The rotor core of a small servo motor is built from sheets of this part, 720,000 a year, in three equal packs that together fill 87 mm.

The core shrinks onto a steel shaft seat of 22.04 h5 and passes a peak torque of 16 N m to it without a key. It carries ten rows of glued magnets round its rim. Each magnet is 10.4 mm wide, flat below with 0.25 mm chamfers along its lower edges, 3 mm thick in the middle and 1.2 mm at the edges. A glass band over them has an outside diameter of 43 mm and needs 0.3 mm of thickness.

Each pack is turned 2° from the last, and the press tool that shrinks them on must be able to set that angle. The rotor's flux is nearly steady. Cost matters more here than iron loss.

With steady flux there is little iron loss to save, so plain DC01 replaces electrical sheet. It can also be thick: 24 stamped sheets of 1.21 mm make a pack of 29.04 mm.

The band leaves a radius of 21.2 mm for the magnets, so their flats lie at 21.2 - 3 = 18.2 mm. Each flat is 10.5 mm wide, for 0.1 mm of play. Between the flats the rim rises to 19.8 mm, and these low ridges place the magnets sideways.

A bore punched at 22 mm would leave a reamer nothing to cut, so the die punches it at 21.8 mm, which leaves 0.1 mm all round. The bonded packs are then reamed to 22 H7, which leaves at least 0.010 mm of interference. Even if only the metal inside the tool holes grips, that gives 12 MPa and, with friction of 0.12, about 95 N m.

Five 3.5 mm holes on a radius of 14.5 mm take the press tool's pins, which set each pack's angle.

The model, in FreeCAD:

```python
"""Rotor lamination."""

import FreeCAD as App
import Part
from FreeCAD import Vector

POLES = 10
ROTOR_SHEET = 1.21
ROTOR_BORE = 22  # H7, reamed in the bonded pack
REAM = 0.2  # what the die leaves in the bore for the reamer
CORE_R = 19.8
MAGNET_SEAT = 18.2
CORE_HOLES, CORE_HOLE_D, CORE_HOLE_R, PUNCH_R = 5, 3.5, 14.5, 0.25
MAGNET_W = 10.4
MAGNET_T = 3
MAGNET_PLAY = 0.1

Z = Vector(0, 0, 1)

seat_w = MAGNET_W + MAGNET_PLAY
seat = Part.makeBox(MAGNET_T, seat_w, ROTOR_SHEET, Vector(MAGNET_SEAT, -seat_w / 2, 0))
seats = [seat.rotated(Vector(), Z, i * 360 / POLES) for i in range(POLES)]
lamination = Part.makeCylinder(CORE_R, ROTOR_SHEET).cut(seats)

# only the upright edges have their centre at half the sheet's thickness
corners = [e for e in lamination.Edges if abs(e.CenterOfMass.z - ROTOR_SHEET / 2) < 1e-4]
lamination = lamination.makeFillet(PUNCH_R, corners)

bore = Part.makeCylinder((ROTOR_BORE - REAM) / 2, ROTOR_SHEET)
# pins of the press tool set each pack's skew
hole = Part.makeCylinder(CORE_HOLE_D / 2, ROTOR_SHEET, Vector(CORE_HOLE_R, 0, 0))
holes = [hole.rotated(Vector(), Z, i * 360 / CORE_HOLES) for i in range(CORE_HOLES)]

result = lamination.cut([bore] + holes)
Part.show(result)
```
